Please design the carrier that holds a gearmotor, 36 mm across, 82 long and 390 g, in the side wall of a pool robot's dry cabin. Two per robot, 40,000 a year. z = 0 is the motor's face; z runs outward along its shaft.

- Motor: pilot 20 mm, 2 high; four M3 holes on a 28 mm circle, at 45 degrees to the vertical; screw heads 5.6 mm.
- Wall: bore 39.6 mm up to a step at z 19.5, then 44.1. Two keys stand on the step at top and bottom, 4 wide, 2.7 high, from radius 20.1 outward.
- Bearing housing, fitted from outside: a ring of 39.04 mm bore and 44 mm outside ends at z 22.55; its flange is at z 29; its 28 mm body enters to z 19. The 22 mm bearing in it starts at z 18.5 and must not creep inward.

The motor's reaction reaches 0.72 N m. Dry, warm.

The motor hangs on this piece alone, so it must be stiff and not creep when warm. PBT with 30% glass does both.

It is a cup, 39 mm outside and 28 mm long. Its 2.5 mm floor sits on the motor's pilot with a 20.1 mm bore and takes four M3 screws from inside. The room is 34 mm wide, just enough for the screw heads, and the housing's body has space in it.

A flange, 43.8 mm across and 3 mm thick, lies between the wall's step and the housing's ring with 0.05 mm of play, so the housing's screws hold the motor too. Two slots in it, 4.2 mm wide, fit over the keys. At a radius of about 21 mm, 0.72 N m puts 17 N on each.

Four ribs inside end at z 18.35, 0.15 mm short of the bearing, and keep its outer ring in. The mould parts at the flange and needs no slides.

The part in build123d (millimetres):

```python
"""Motor bracket. A cup on the gearmotor's pilot, held between the cabin's wall and the bearing housing; its ribs keep the bearings in. z = 0 is the gearmotor's face;
MOTOR_X, BRACKET_FLANGE, HOUSING_X and BEARING_X count along the same axis from the robot's middle."""

import math
from build123d import *

WALL = 2.5
DRAFT, LEAST_DRAFT = 1.0, 0.65
MOTOR_X = 96
MOTOR_PCD = 28
MOTOR_PILOT = 20
BRACKET_D, BRACKET_FLANGE, BRACKET_KEY = 39, (115.5, 118.5), 4  # the motor's cup, the faces of its flange, and the keys that keep it from turning
HOUSING_X = 125
HOUSING_RING = 44
BEARING_X = (114.5, 128.5)


def lean(height, draft=DRAFT):
    """How far a drafted face moves in over that height."""
    return abs(height) * math.tan(math.radians(draft))


def inset(points, by):
    """An outline moved inward in plan; heights stay."""
    flat = [Vector(p[0], p[1]) for p in points]
    way = math.copysign(1, sum(a.cross(b).Z for a, b in zip(flat, flat[1:] + flat[:1])))
    moved = []
    for k, point in enumerate(points):
        a, b = ((q - p).normalized() for p, q in ((flat[k - 1], flat[k]), (flat[k], flat[(k + 1) % len(flat)])))
        step = Vector(-a.Y - b.Y, a.X + b.X) * (way * by / (1 + a.dot(b)))
        moved.append((point[0] + step.X, point[1] + step.Y, *point[2:]))
    return moved


def outline(points, z, radius=0):
    """A level wire through the points, with rounded corners."""
    corners = [(x, y, z) for x, y in points]
    wire = Wire.make_polygon(corners)
    return Face(wire).fillet_2d(radius, wire.vertices()).outer_wire() if radius > 0 else wire


def rectangle(x0, x1, y0, y1):
    return [(x0, y0), (x1, y0), (x1, y1), (x0, y1)]


class Turned(BasePartObject):
    """A profile of (radius, z) revolved about the z axis."""

    def __init__(self, *profile, mode=Mode.ADD):
        section = Face(Wire.make_polygon([(r, 0, z) for r, z in profile]))
        super().__init__(Solid.revolve(section, 360, Axis.Z), mode=mode)


class Bore(Turned):
    """A hole from its mouth to its floor, with a lead-in."""

    def __init__(self, d, mouth, floor, lead=0.0, draft=0.0):
        way = math.copysign(lead, floor - mouth)
        chamfer = [(d / 2 + lead, mouth), (d / 2, mouth + way)] if lead else [(d / 2, mouth)]
        super().__init__((0, mouth), *chamfer, (d / 2 - lean(floor - mouth, draft), floor), (0, floor), mode=Mode.SUBTRACT)


class Pad(BasePartObject):
    """An outline raised from root to tip with draft: a rib, a wall or, subtracted, a pocket."""

    def __init__(self, points, root, tip, radius=0, draft=DRAFT, mode=Mode.ADD):
        by = lean(tip - root, draft)
        ends = [outline(points, root, radius), outline(inset(points, by), tip, radius and max(radius - by, 0.3))]
        solid = Solid.make_loft(ends, ruled=True) if draft else Solid.extrude(Face(ends[0]), (0, 0, tip - root))
        super().__init__(solid, mode=mode)


r, room, rim = BRACKET_D / 2, MOTOR_PCD / 2 + 3, HOUSING_RING / 2 - 0.1
low, high, mouth, stop = (x - MOTOR_X for x in (*BRACKET_FLANGE, HOUSING_X - 1, BEARING_X[0] - 0.15))
with BuildPart() as bracket:
    Turned((0, 0), (r - 0.8, 0), (r - 0.25, 0.6), (r, low), (rim, low), (rim, high), (r, high), (r - 0.06, mouth), (room + 0.3, mouth), (room, WALL), (0, WALL))
    with PolarLocations(0, 4):
        Pad(rectangle(MOTOR_PILOT / 2 + 0.1, room + 1, -1.1, 1.1), WALL, stop, draft=LEAST_DRAFT)
    with PolarLocations(0, 2, 90):
        Pad(rectangle(r + 0.3, rim + 1, -BRACKET_KEY / 2 - 0.1, BRACKET_KEY / 2 + 0.1), low, high, draft=0, mode=Mode.SUBTRACT)
    Bore(MOTOR_PILOT + 0.1, 0, WALL, lead=0.3)
    with PolarLocations(MOTOR_PCD / 2, 4, 45):
        Bore(3.4, WALL, 0)

result = bracket.part
```
